This bracket turns on a robot's waist and carries its shoulder joint. Take the waist axis as z and the foot face as z 0. The turntable below has a 72 mm spigot 3 mm high, a 48 mm hub 9 mm high, six M5 threads on a 106 mm circle (on the y axis and 30° either side) and a 10 mm pin head, 5.5 mm high, at x 51.5.

The shoulder axis runs along y at z 120. Its reducer bears at y 15, with a 90 mm flange, twelve M3 screws on 84 mm and a 42 × 7 mm bearing behind. A 5 mm plate covers y −35, on M4 screws at (x, z) ±33, 22; ±41, 105; 0, 164 and 4 mm pins at ±31, 151.

The arm's fork passes at y −41 and 42 and leans 120° back and forward; just past each end its casting stops against this one. Cables rise inside. Where a site wants less turn at the waist, blocks on the base meet a tab on the foot, 69 mm out from the axis and between −58° and −20° from x. Peak torques are 107 N m at the shoulder and 82 N m at the waist. Make 400 a year.

The shape is a hollow column with a round head, open on one side for cables and tools. At 400 a year I sand-cast it in A356 and mill the seats. The cavity opens toward the cover plate, and its rim wall is 5 to 6 mm thick.

The body is 75 mm wide before its plate goes on, from y −35 to 40, which leaves 2 mm to the fork on the reducer side. The reducer sits in a 90 mm bore, 25 mm deep. A 13 mm wall behind it holds the shaft bearing and gives the M3 screws 9 mm of thread.

The foot is 11 mm thick under the M5 heads. They stand outside the column, where a key reaches them. At 82 N m each of the six carries 82 / 0.053 / 6 = 258 N, held by friction. The 72 mm bore centres the foot and the pin head clocks it. The back of the foot is bevelled 30° to clear the arm when it leans right back.

CAD program (CadQuery, mm):

```python
"""Shoulder. z is the waist axis, and the foot face lies at z = 175: take 175 off for heights over the foot."""

import math
import cadquery as cq

SHOULDER_HEIGHT = 295
STOCK = 2  # on the machined faces of castings
DRAFT = math.tan(math.radians(1.1))
LEAD_IN = 0.5
BEARING_FIT = 0.01  # one ring of a ball bearing sits this tight, and the other slides with this much play
PITCH = {2: 0.4, 2.5: 0.45, 3: 0.5, 4: 0.7, 5: 0.8, 6: 1, 8: 1.25}
CLEARANCE = {2: 2.2, 2.5: 2.9, 3: 3.4, 4: 4.5, 5: 5.5, 8: 8.4}


def ring(diameter, count, first=0, centre=(0, 0)):
    turns = [math.radians(first + k * 360 / count) for k in range(count)]
    return [(centre[0] + diameter / 2 * math.cos(t), centre[1] + diameter / 2 * math.sin(t)) for t in turns]


def side(y, centre=(0, 0)):
    return cq.Workplane("XZ", origin=(centre[0], y, centre[1]))


def level(z):
    return cq.Workplane("XY", origin=(0, 0, z))


def wraps(circles, inset=0):
    """A string drawn anticlockwise round circles (u, v, r), r < 0 in a hollow: centre, radius, first and last angle of each arc."""
    circles = [(u, v, r - inset) for u, v, r in circles]
    ways = [math.atan2(b[1] - a[1], b[0] - a[0]) - math.acos((a[2] - b[2]) / math.dist(a[:2], b[:2]))
            for a, b in zip(circles, circles[1:] + circles[:1])]
    arcs = []
    for k, (u, v, r) in enumerate(circles):
        sweep = (ways[k] - ways[k - 1]) % math.tau if r > 0 else -((ways[k - 1] - ways[k]) % math.tau)
        arcs.append((u, v, r, ways[k - 1], ways[k - 1] + sweep))
    return arcs


def outline(circles, plane, inset=0):
    arcs = [[(u + r * math.cos(t), v + r * math.sin(t)) for t in (a, (a + b) / 2, b)] for u, v, r, a, b in wraps(circles, inset)]
    path = plane.moveTo(*arcs[0][0]).threePointArc(*arcs[0][1:])
    for start, middle, end in arcs[1:]:
        path = path.lineTo(*start).threePointArc(middle, end)
    return path.close()


def drafted(circles, wide, narrow, inset=0):
    """A drafted prism along y."""
    ends = [outline(circles, side(wide), inset), outline(circles, side(narrow), inset + abs(narrow - wide) * DRAFT)]
    return cq.Workplane(obj=cq.Solid.makeLoft([end.val() for end in ends], True))


def pocket(circles, mouth, floor, inset=0, radius=3):
    """A drafted hollow along y, with a fillet round its floor."""
    return drafted(circles, mouth, floor, inset).faces(">Y").edges().fillet(radius)


def cone_y(spot, start, end, r_start, r_end):
    """A cone along y, from start to end."""
    x, z = spot
    way = math.copysign(1, end - start)
    return cq.Solid.makeCone(r_start, r_end, abs(end - start), cq.Vector(x, start, z), cq.Vector(0, way, 0))


def block(x=(-300, 400), y=(-300, 300), z=(-300, 400)):
    return cq.Workplane("XY").box(x[1] - x[0], y[1] - y[0], z[1] - z[0], centered=False).translate((x[0], y[0], z[0]))


# Depths of holes run along the workplane's normal, and are negative against it.
def drilled(plane, spots, d, depth):
    return plane.pushPoints(spots).circle(d / 2).extrude(depth)


def tapped(plane, spots, size, depth):
    pilot = round((size - PITCH[size]) * 20) / 20
    return drilled(plane, spots, size, depth).union(
        drilled(plane, spots, pilot, depth + math.copysign(3 * PITCH[size], depth)))


def reamed(plane, spots, d, depth):
    return drilled(plane, spots, d, depth).union(drilled(plane, spots, d - 0.2, depth + math.copysign(1, depth)))


def seat(plane, d, depth):
    """A bored seat with a lead-in."""
    lead_in = cq.Solid.makeCone(d / 2 + LEAD_IN, d / 2, LEAD_IN, plane.plane.origin, plane.plane.zDir)
    return plane.circle(d / 2).extrude(depth).union(lead_in)


class B6806:
    """Thin ball bearing of ISO 15, sealed on both sides."""
    outer, width = 42, 7


class SIZE_20:
    flange, bolts, length, count = 90, 84, 29, 12


BEARING_LIP = 1.5


def rim_spots(u, centre=(0, 0)):
    return ring(u.bolts, u.count, 180 / u.count, centre)


TIE_SCREW = (-14, 0)  # where the screw stands


def tie_screws(ties):
    """For a harness that runs along z."""
    return [(x + TIE_SCREW[0], z) for x, z in ties]


STOP_RADIUS = 51.5
SHOULDER_FOOT = 175
SPIGOT_D = 72
SPIGOT_TOP = 178
LEDGE, FOOT_RADIUS, TAB_RADIUS, TAB_ANGLES = 186, 62, 69, (-58, -20)
FOOT_SCREWS = [s for first in (60, 90, 120) for s in ring(106, 2, first)]
WAIST_HUB_D = 48
PIN_HEAD = 10
PIN_HEAD_ROOM = 6
HALF_WIDTH, SIDE_PLATE = 40, 5  # of shoulder and elbow, between the upper arm's cheeks
OPEN_SIDE = SIDE_PLATE - HALF_WIDTH
UNIT_FACE = 44  # y at which the reducer's output face meets the upper arm
HEAD = (0, SHOULDER_HEIGHT)
COLUMN = [(-33, 190, 7), (33, 190, 7), (*HEAD, 51)]
COLUMN_POCKET = [(-27, 194, 6), (27, 194, 6), (33, 232, 6), (-33, 232, 6)]
HEAD_POCKET = [(-27, 194, 6.5), (27, 194, 6.5), (*HEAD, 45)]
SHOULDER_SCREWS = [(-33, 197), (33, 197), (-41, 280), (41, 280), (0, 339)]
SHOULDER_DOWELS = [(-31, 326), (31, 326)]
SHOULDER_SEAT = UNIT_FACE - SIZE_20.length
UNIT_WALL = 13  # behind the reducer
SHOULDER_WALL, SHOULDER_TIES, SHOULDER_EARTH = SHOULDER_SEAT - UNIT_WALL, [(0, 244)], (19, 245)  # tie and earth screw
SHOULDER_RIM_HOLES = [tapped(side(SHOULDER_SEAT), rim_spots(SIZE_20, HEAD), 3, 9)]
SHOULDER_HOLES = [
    seat(side(HALF_WIDTH, HEAD), SIZE_20.flange, HALF_WIDTH - SHOULDER_SEAT),
    # an H7 seat in which the outer ring slides up to its shoulder
    seat(side(SHOULDER_SEAT, HEAD), B6806.outer + BEARING_FIT, B6806.width),
    drilled(side(SHOULDER_SEAT - B6806.width), [HEAD], B6806.outer - 2 * BEARING_LIP, UNIT_WALL - B6806.width),
    tapped(side(OPEN_SIDE), SHOULDER_SCREWS, 4, -8.5),
    reamed(side(OPEN_SIDE), SHOULDER_DOWELS, 4, -7),
    tapped(side(SHOULDER_WALL), tie_screws(SHOULDER_TIES), 3, -7),
    tapped(side(SHOULDER_WALL), [SHOULDER_EARTH], 4, -7.5),
    seat(level(SHOULDER_FOOT), SPIGOT_D, SPIGOT_TOP - SHOULDER_FOOT + 0.5),
    drilled(level(SPIGOT_TOP + 0.5), [(0, 0)], WAIST_HUB_D + 1, 11),
    reamed(level(SHOULDER_FOOT), [(STOP_RADIUS, 0)], PIN_HEAD, PIN_HEAD_ROOM),
    drilled(level(SHOULDER_FOOT), FOOT_SCREWS, CLEARANCE[5], LEDGE - SHOULDER_FOOT)]
FOOT_STOCK = [(0, 0, FOOT_RADIUS + 2.5), (36, -36, 30), (47.5, 0, 20)]
JIG_HOLE = [drilled(cq.Workplane("YZ", origin=(42.2, 0, 0)), [(0, 205)], 4, -8.5)]  # service hole, shut by a set screw


def foot_outline():
    """The round foot with its stop tab, as circles; the tab's ends blend in with R5."""
    blend, corner = 5, 3
    first, last = TAB_ANGLES
    polar = lambda r, angle, size: (*ring(2 * r, 1, angle)[0], size)
    return [(0, 0, FOOT_RADIUS), polar(FOOT_RADIUS + blend + 0.02, first - 5, -blend), polar(TAB_RADIUS - corner, first + 2, corner),
            polar(TAB_RADIUS - corner, last - 2, corner), polar(FOOT_RADIUS + blend + 0.02, last + 5, -blend)]


def shoulder_outside():
    far, near, r = HALF_WIDTH + STOCK, OPEN_SIDE - STOCK, TAB_RADIUS + STOCK
    body = (
        cq.Workplane("XZ")
        .polyline([(0, SHOULDER_FOOT - 4), (r, SHOULDER_FOOT - 4), (r, LEDGE - 1), (FOOT_RADIUS - 3, LEDGE + 4), (42, LEDGE + 10), (0, LEDGE + 12)])
        .close()
        .revolve(360, (0, 0, 0), (0, 1, 0))
        .intersect(outline(FOOT_STOCK, level(LEDGE)).extrude(20, both=True))
    )
    for way in (-1, 1):  # room for the upper arm, leaning right back
        body = body.cut(
            cq.Workplane("XY")
            .box(100, 200, 30, centered=(True, True, False))
            .rotate((0, 0, 0), (1, 0, 0), way * 1.5)
            .rotate((0, 0, 0), (0, 1, 0), -30)
            .translate((-FOOT_RADIUS, 0, SHOULDER_FOOT + 1.5))
        )
    return (
        body.union(drafted(COLUMN, 0, far))
        .union(drafted(COLUMN, 0, near))
        .cut(cone_y(HEAD, far, SHOULDER_SEAT + STOCK, SIZE_20.flange / 2 - STOCK, SIZE_20.flange / 2 - STOCK - 0.8))
        .cut(cone_y(HEAD, far, SHOULDER_WALL, 17.9, 17))
    )


def shoulder_room():
    room = pocket(HEAD_POCKET, OPEN_SIDE - STOCK, SHOULDER_WALL).union(
        pocket(COLUMN_POCKET, SHOULDER_WALL - 4, HALF_WIDTH - 5, 0.5))
    root, tip = HALF_WIDTH, OPEN_SIDE - STOCK
    for spot in SHOULDER_SCREWS + SHOULDER_DOWELS:  # drafted bosses, of radius 5 at the tip
        room = room.cut(cone_y(spot, root, tip, 5 + (root - tip) * DRAFT, 5))
    return room


part = (
    shoulder_outside()
    .cut(shoulder_room())
    .cut(block(z=(150, SHOULDER_FOOT)))
    .cut(block(y=(HALF_WIDTH, 100), z=(LEDGE, 400)))
    .cut(block(y=(-100, OPEN_SIDE), z=(LEDGE, 400)))
    .cut(outline(foot_outline(), level(SHOULDER_FOOT).circle(TAB_RADIUS + 10)).extrude(20))
)
for holes in SHOULDER_HOLES + SHOULDER_RIM_HOLES + JIG_HOLE:
    part = part.cut(holes)

result = part
```
